The lifting arm of a combat robot is a downward-open channel, 73 mm wide inside, with legs 4.76 thick. A 16 mm pin crosses it, its axis 10.8 mm below the inside of the web, and carries a lifting link outside each leg. The links load the pin with up to 8.2 kN at each end, 11.5 mm outside the middle of the leg. This block sits on the pin between the legs: it must back the pin against bending and keep it from moving sideways. The pin has a groove 5.6 wide and 14.4 in diameter, 26 mm from the arm's centreline. Another link lies 30 mm below the pin's axis when the arm is down. The arm takes heavy blows. One is made a year.

Without support the pin would bow between the legs under 8.2 kN x 11.5 mm = 94 N m. A solid block sleeves it along the whole gap. I mill it from 7075, which is strong for its weight; every gram here rides on the arm.

- It is 72.6 mm wide, so it slides between the legs with 0.2 mm on each side and then fixes the pin's place across the arm.
- Its top stops 0.1 mm under the web. The web keeps the block from rolling round the pin, so it needs no screws of its own.
- It is 28 mm long and reaches 17 mm below the axis, which leaves 13 mm to the link underneath.
- The bore is reamed to 16 mm in one pass.
- An M5 thread from below, through 9 mm of metal, takes a set screw that stands in the pin's groove. It can be reached with the arm raised.

The model, in CadQuery:

```python
"""Pivot block, as it stands in the robot with the arm down: x runs across from the arm's centreline, y forward, z up from the ground.
The pin's axis lies along x at y = -22.7, z = 93.9."""

import math
import cadquery as cq

BORE_LEAD = 0.3
CLEARANCE, BASE_T, SILL = 12.7, 4.76, 15.875  # with TUBE, they add up to DECK, the height of the top of the arm's web
TUBE = 76.2
FLOOR = CLEARANCE + BASE_T
TUBE_Z = FLOOR + SILL
DECK = TUBE_Z + TUBE
SHAFT_Y, SHAFT_Z = 508, 40.5
LINK = 533.4
LINK_REST = 5.75
LINK_RUN, LINK_RISE = LINK * math.cos(math.radians(LINK_REST)), LINK * math.sin(math.radians(LINK_REST))
UPPER = (SHAFT_Y - LINK_RUN, SHAFT_Z + LINK_RISE)
PIN_D = 16
ARM_W = 82.55
ARM_T = 4.76
ARM_IN, WEB_Z = ARM_W / 2 - ARM_T - 0.2, DECK - ARM_T
BLOCK_Z = 77
BLOCK_L = 28
SET_X = 26

set_hole = (
    cq.Workplane("XY", origin=(SET_X, UPPER[0], BLOCK_Z))
    .circle(5 / 2)
    .extrude(UPPER[1] - BLOCK_Z - 4)
)

block = (
    cq.Workplane("XY", origin=(0, UPPER[0], BLOCK_Z))
    .box(2 * ARM_IN, BLOCK_L, WEB_Z - 0.1 - BLOCK_Z, centered=(True, True, False))
    .faces(">X")
    .workplane(origin=(ARM_IN, *UPPER))
    .hole(PIN_D)
    .faces(">X")
    .edges("%CIRCLE")
    .chamfer(BORE_LEAD)
    .cut(set_hole)
)

result = block
```
